Two flanged end plates hold a stack of hot resistor grids between them, and a tie on each side must join them into a frame that doesn't lean when a lorry brakes. From the tie's centre, the plates' inner faces are 266.5 mm away to left and right, their flanges point outward from there to 330.5 mm, and each flange offers the tie two 9 mm holes for M8, 303 mm out and 35 mm above and below the middle. With two banks of about 55 kg stacked, 1 g along the stack brings (540 N x 0.34 m + 540 N x 0.17 m) / 4 = 69 N m in the tie's plane to each end; grid edges that rise about 600 K in a fault pass 50 mm or more behind it, and at four a cabinet the shop needs 480 a year.

What threatens this frame is leaning, like a parallelogram, so the tie has to hold the corners square and not merely keep the plates apart. A flat plate on edge does that. Two bolts at each end, 70 mm apart, turn the 69 N m into a pair of forces of about 1 kN, which M8 bolts carry easily.

The plate is 100 mm high, which leaves 15 mm from each bolt's centre to the edge, and 4 mm thick. Across a pair of holes its section modulus is about 4,900 mm³, so the stress is only 14 MPa. The height serves stiffness.

It is 661 mm long and covers the full depth of both flanges. The holes are 9 mm, like those in the flanges, and the corners are rounded to 10 mm.

Stainless 304 needs no paint or zinc that the grids' heat could spoil. The outline and four holes are laser-cut from sheet, and nothing is bent.

The part in OpenSCAD (millimetres):

```openscad
// Side tie. Two of them make a rigid frame of the end plates: both tiers sway 1.4 at 1 g along the rods.

$fn = 96;

M8_HOLE = 9;
GRIDS = 20;
GRID_T = 2.5;
END_PLAY = 1.5;
ROD_WASHER = [37, 13, 3];
SPACER_L = 20;
BUSH_L = 44;
GRID_PITCH = GRID_T + SPACER_L;
TERMINAL_T = 3;
STACK = (GRIDS * GRID_PITCH - SPACER_L) / 2;  // half length over the grids
CLAMPED = STACK + TERMINAL_T + BUSH_L;  // half length over the end bushes
WEB = CLAMPED + ROD_WASHER[2] + END_PLAY;  // half length between the end plates
END_FLANGE = 64;
END_T = 4;
TIE_H = 100;
TIE_BOLTS = 70;
INSULATOR_Y = 303;
CORNER_R = 10;

module rounded_rectangle(length, width, r) {
    offset(r = r)
        square([length - 2 * r, width - 2 * r], center = true);
}

module four(across, along) {
    for (a = [-1, 1], b = [-1, 1])
        translate([a * across / 2, b * along / 2])
            children();
}

module tie() {
    linear_extrude(height = END_T)
        difference() {
            rounded_rectangle(2 * (WEB + END_FLANGE), TIE_H, CORNER_R);
            four(2 * INSULATOR_Y, TIE_BOLTS)
                circle(d = M8_HOLE);
        }
}

tie();
```
